Connection box on top of a servo motor. Datum: centre of the front pad; x right (seen from the drive end), y rearward, z up.
- Two pads at z 0, flat over 78 x 26, centred at y 0 and 120. Each has a lead slot 38 x 12 and M5 threads, 9 deep, at x ±28. O-rings 46 x 2.
- Between the pads the motor's top reaches z 0.5.
- Cable glands on the right, seats at x 65: M50 x 1.5 at y 87, z 41.5; M20 x 1.5 at y 36, z 36.5.
- Fittings seated at z 26.5: terminal board, M5 at x -63 and 29, y 40; terminal bracket, M4 at x -60.5 and 42.5, y -25; lead clips, M4 at x -63, y 10 and 76; earth screw, M6 at x -51, y 98.
- Lid seat at z 74.5; M6 screws at x -77 and 59, y -38 and 130.
- IP65. The supply's earth wire ends on the earth screw, and the motor is earthed through the box and the pads. Painted outside. 3,000 a year.

The box is a thin shell with seven posts, two necks and many cored holes. Die casting in A380 gives all that in one shot, and 3,000 a year carries the tool.

Only the two necks touch the motor. They stand 10.5 high, so the floor clears the top between the pads. Each has an O-ring groove that runs round lead slot and screws together, so the screws need no seals. The groove is 1.5 deep for a cord of 2, and the neck closes metal on metal, which makes the earth path. The screw heads sit on spot faces with 6 mm under them.

The walls are 5.8 at the floor and thin to about 2.7 at the rim, since both sides have draft and the outside steps in by 0.8 under the lid. At the glands the wall is 1.2 thicker inside, so the M50 thread has about 5 mm.

The lid's screws go into corner posts, cored from below to keep the metal even. The left wall has a step, also cored out. Sealing faces, screw seats and threads are machined after casting. Necks, rim, screw seats, earth post and the M50 thread with its seat are masked when the box is painted: the earth path and the power cable's screen need bare metal there.

The part in build123d (millimetres):

```python
"""Terminal box.

The origin is the middle of the floor's underside: x -9, y 46, z 10.5 from the brief's datum, with the same axes.
"""

from functools import cache
from math import radians, tan
from build123d import *

PITCH = {3: 0.5, 4: 0.7, 5: 0.8, 6: 1, 8: 1.25, 10: 1.5, 12: 1.75}
TAP_DRILL = {3: 2.5, 4: 3.3, 5: 4.2, 6: 5, 8: 6.8, 10: 8.5, 12: 10.2}
CLEARANCE = {3: 3.4, 4: 4.5, 5: 5.5, 6: 6.6, 8: 9}
DRILL_POINT = 140
DIE_STOCK = 0.5
FLANGE_W = 188
AXIS_Z = FLANGE_W / 2
BODY_R = 93
LEAD_SLOT, FRONT_LEADS_AT, REAR_LEADS_AT = (38, 12), 294, 414
BOX_SCREW = 5
BOX_SCREW_X = 28
PAD_R = BODY_R - 0.5
BOX_W, BOX_L, BOX_H, BOX_R = 150, 182, 64, 7
BOX_X, BOX_Y, BOX_Z = -9, 340, AXIS_Z + 103  # the box stands off centre, away from its glands
BOX_FLOOR, BOX_WALL, OUTER_DRAFT, INNER_DRAFT = 3.5, 5.8, 0.75, 1.4
STEP_W, STEP_H, LEDGE_W, LEDGE_Z = 8, 36, 0.8, 60
NECK_H, NECK_SIZE = BOX_Z - AXIS_Z - PAD_R, (73, 23)  # two necks stand on the pads, metal on metal
NECK_SEAL, NECK_GROOVE = (50, 8.4), (2.5, 1.5)  # an O-ring round slot and screws: straight and radius; width and depth
BOX_SEAT_D, BOX_SEAT_Z = 11.5, -4.5  # bare spot faces under the box's screws
NECK_YS = (FRONT_LEADS_AT - BOX_Y, REAR_LEADS_AT - BOX_Y)
LID_SCREW = 6
LID_SCREW_XY = (68, 84)
GLAND_FACE_X = 74
POWER_GLAND = 50
POWER_GLAND_YZ = (41, 31)
SIGNAL_GLAND = 20
SIGNAL_GLAND_YZ = (-10, 26)
GLAND_PAD = (-28, 69, 1.2)  # from, to, and how much thicker the wall is at the glands
BOSS_TOP = 16  # posts for the terminals
BOARD_XY = (-8, -6)
BOARD_SCREW_X = 46
EARTH_XY, EARTH_SCREW = (-42, 52), 6
BRACKET_Y = -71
BRACKET_SCREW_X = 51.5
CLIP_X = -54
CLIP_YS = (30, -36)
CORNERS = [(1, 1), (-1, 1), (-1, -1), (1, -1)]


def outline(points, plane=Plane.XY):
    """A closed outline; a third number rounds that corner."""
    with BuildSketch(plane) as sketch:
        with BuildLine():
            Polyline([p[:2] for p in points], close=True)
        make_face()
        for p in points:
            if len(p) > 2:
                fillet(sketch.vertices().sort_by_distance((*p[:2], 0))[0], p[2])
    return sketch.sketch


def section(points):
    """Half a section of (radius, z), to be revolved about Z."""
    return outline(points, Plane.XZ)


def four_corners(points):
    """The points of one corner, mirrored into a whole outline."""
    return [(sx * x, sy * y, *r) for sx, sy in CORNERS for x, y, *r in points[::sx * sy]]


def drill_depth(thread, depth):
    return depth + 3 * PITCH[thread]


@cache
def tapped_hole(thread, depth):
    """A blind thread down from z = 0, with its core hole and the drill's point."""
    core, deep = TAP_DRILL[thread] / 2, drill_depth(thread, depth)
    with BuildPart() as hole:
        revolve(section([(0, 0), (thread / 2, 0), (thread / 2, -depth), (core, -depth), (core, -deep), (0, -deep - core / tan(radians(DRILL_POINT / 2)))]), Axis.Z)
    return hole.part


LID_SCREW_PLACES = [(sx * LID_SCREW_XY[0], sy * LID_SCREW_XY[1]) for sx, sy in CORNERS]
NECK_PLACES = [(-BOX_X, y) for y in NECK_YS]
BOX_SCREW_PLACES = [(x + s * BOX_SCREW_X, y) for x, y in NECK_PLACES for s in (-1, 1)]
BOARD_SCREW_PLACES = [(BOARD_XY[0] + s * BOARD_SCREW_X, BOARD_XY[1]) for s in (-1, 1)]
BRACKET_SCREW_PLACES = [(s * BRACKET_SCREW_X, BRACKET_Y) for s in (-1, 1)]
CLIP_PLACES = [(CLIP_X, y) for y in CLIP_YS]
POSTS = [(5, BOARD_SCREW_PLACES), (4, [*BRACKET_SCREW_PLACES, *CLIP_PLACES]), (EARTH_SCREW, [EARTH_XY])]
STEP_POCKET, STEP_POCKET_X, CORNER_POCKET = (46, 7.6), -BOX_W / 2 - 1.2, (-73.5, 81, 13)
POST_THREAD, LID_THREAD, POST_CLIP = 9, 14, 15.5
GLANDS = [(POWER_GLAND, POWER_GLAND_YZ, 57), (SIGNAL_GLAND, SIGNAL_GLAND_YZ, 30)]  # thread, place, spot face


def neck_band(width):
    """A band about the middle line of a neck's O-ring."""
    straight, r = NECK_SEAL
    with BuildSketch() as sketch:
        SlotCenterToCenter(straight, 2 * r + width)
        SlotCenterToCenter(straight, 2 * r - width, mode=Mode.SUBTRACT)
    return sketch.sketch


def box_room(inset, z):
    """The opening between the walls, round the four corner posts."""
    a, b = BOX_W / 2 - inset, BOX_L / 2 - inset
    return outline(four_corners([(a, b - POST_CLIP, 6), (a - POST_CLIP, b, 6)]), Plane.XY.offset(z))


def gland_face(y, z):
    return Plane(origin=(GLAND_FACE_X, y, z), x_dir=(0, 1, 0), z_dir=(1, 0, 0))


@cache
def box_casting():
    top, inset = BOX_H + DIE_STOCK, LEDGE_W + LEDGE_Z * tan(radians(OUTER_DRAFT))
    rim = BOX_WALL - (top - BOX_FLOOR) * tan(radians(INNER_DRAFT))
    with BuildPart() as room:
        extrude(box_room(rim, top), BOX_FLOOR - top, taper=INNER_DRAFT)
        fillet(room.faces().sort_by(Axis.Z)[0].edges(), 1.2)
        pad = BOX_W / 2 - BOX_WALL - GLAND_PAD[2]
        extrude(outline([(pad, GLAND_PAD[0] + 3), (pad + 6, GLAND_PAD[0] - 3), (pad + 6, GLAND_PAD[1] + 4), (pad, GLAND_PAD[1] - 2)], Plane.XY.offset(BOX_FLOOR)), top - BOX_FLOOR, taper=INNER_DRAFT, mode=Mode.SUBTRACT)
        for thread, places in POSTS:
            with Locations(*[(*p, BOX_FLOOR - 1) for p in places]):
                Cone(thread + 1.5, thread + 0.8, BOSS_TOP + DIE_STOCK + 1 - BOX_FLOOR, align=(Align.CENTER, Align.CENTER, Align.MIN), mode=Mode.SUBTRACT)
    with BuildPart() as casting:
        with BuildSketch():
            RectangleRounded(BOX_W, BOX_L, BOX_R)
        extrude(amount=LEDGE_Z, taper=OUTER_DRAFT)
        fillet(casting.faces().sort_by(Axis.Z)[-1].edges(), LEDGE_W - 0.2)
        with BuildSketch(Plane.XY.offset(LEDGE_Z)):
            RectangleRounded(BOX_W - 2 * inset, BOX_L - 2 * inset, BOX_R - inset)
        extrude(amount=top - LEDGE_Z, taper=OUTER_DRAFT)
        with BuildSketch():
            with Locations((-BOX_W / 2 - STEP_W, 0)):
                RectangleRounded(STEP_W + 14, BOX_L - 0.4, 3, align=(Align.MIN, Align.CENTER))
        extrude(amount=STEP_H, taper=OUTER_DRAFT)
        with BuildSketch():
            with Locations(*NECK_PLACES):
                SlotOverall(*NECK_SIZE)
        extrude(amount=-NECK_H - DIE_STOCK, taper=2)
        add(room.part, mode=Mode.SUBTRACT)
        with BuildSketch():  # the step is cored out from below
            with Locations((STEP_POCKET_X, 0)), GridLocations(0, STEP_POCKET[0] + 3, 1, 3):
                SlotOverall(*STEP_POCKET, rotation=90)
            with Locations((CORNER_POCKET[0], 0)), GridLocations(0, 2 * CORNER_POCKET[1], 1, 2):
                Circle(CORNER_POCKET[2] / 2)
        extrude(amount=STEP_H - 4, taper=1.5, mode=Mode.SUBTRACT)
        with Locations(*LID_SCREW_PLACES):  # and so are the corner posts
            Cone(3.8, 2.7, BOX_H - LID_THREAD - 6.5, align=(Align.CENTER, Align.CENTER, Align.MIN), mode=Mode.SUBTRACT)
        for thread, places, z, depth in [(LID_SCREW, LID_SCREW_PLACES, top, LID_THREAD + 2), *[(*post, BOSS_TOP + DIE_STOCK, POST_THREAD) for post in POSTS]]:
            with Locations(*[(*p, z) for p in places]):  # cored leads for the drills
                Cone(TAP_DRILL[thread] / 2 - 0.8, TAP_DRILL[thread] / 2 - 0.25, depth + 1, align=(Align.CENTER, Align.CENTER, Align.MAX), mode=Mode.SUBTRACT)
        with Locations(*[(*p, BOX_SEAT_Z + DIE_STOCK) for p in BOX_SCREW_PLACES]):
            Cone(2.45, 2, NECK_H + 2 * DIE_STOCK + BOX_SEAT_Z, align=(Align.CENTER, Align.CENTER, Align.MAX), mode=Mode.SUBTRACT)
            Cone(BOX_SEAT_D / 2 - 0.8, BOX_SEAT_D / 2 - 0.3, BOX_FLOOR - BOX_SEAT_Z, align=(Align.CENTER, Align.CENTER, Align.MIN), mode=Mode.SUBTRACT)
        with BuildSketch(Plane.XY.offset(-NECK_H - DIE_STOCK)):
            with Locations(*NECK_PLACES):
                SlotOverall(*LEAD_SLOT)
        extrude(amount=NECK_H + BOX_FLOOR + 1, taper=-3, mode=Mode.SUBTRACT)
    return casting.part


with BuildPart() as box:
    add(box_casting())
    split(bisect_by=Plane.XY.offset(BOX_H), keep=Keep.BOTTOM)
    split(bisect_by=Plane.XY.offset(-NECK_H), keep=Keep.TOP)
    with Locations(*[(*p, BOX_H) for p in LID_SCREW_PLACES]):
        add(tapped_hole(LID_SCREW, LID_THREAD), mode=Mode.SUBTRACT)
    with Locations(*[(*p, BOX_FLOOR) for p in BOX_SCREW_PLACES]):
        CounterBoreHole(CLEARANCE[BOX_SCREW] / 2, BOX_SEAT_D / 2, BOX_FLOOR - BOX_SEAT_Z, NECK_H + BOX_FLOOR)
    with BuildSketch(Plane.XY.offset(-NECK_H)):
        with Locations(*NECK_PLACES):
            add(neck_band(NECK_GROOVE[0]))
    extrude(amount=NECK_GROOVE[1], mode=Mode.SUBTRACT)
    for thread, places in POSTS:
        with Locations(*[(*p, BOSS_TOP) for p in places]):
            Cylinder(thread + 1.5, 2, align=(Align.CENTER, Align.CENTER, Align.MIN), mode=Mode.SUBTRACT)
            add(tapped_hole(thread, POST_THREAD), mode=Mode.SUBTRACT)
    for thread, place, spot in GLANDS:
        with Locations(gland_face(*place)):
            Cylinder(spot / 2, 3, align=(Align.CENTER, Align.CENTER, Align.MIN), mode=Mode.SUBTRACT)
            Cylinder(thread / 2, 14, mode=Mode.SUBTRACT)

result = box.part
```
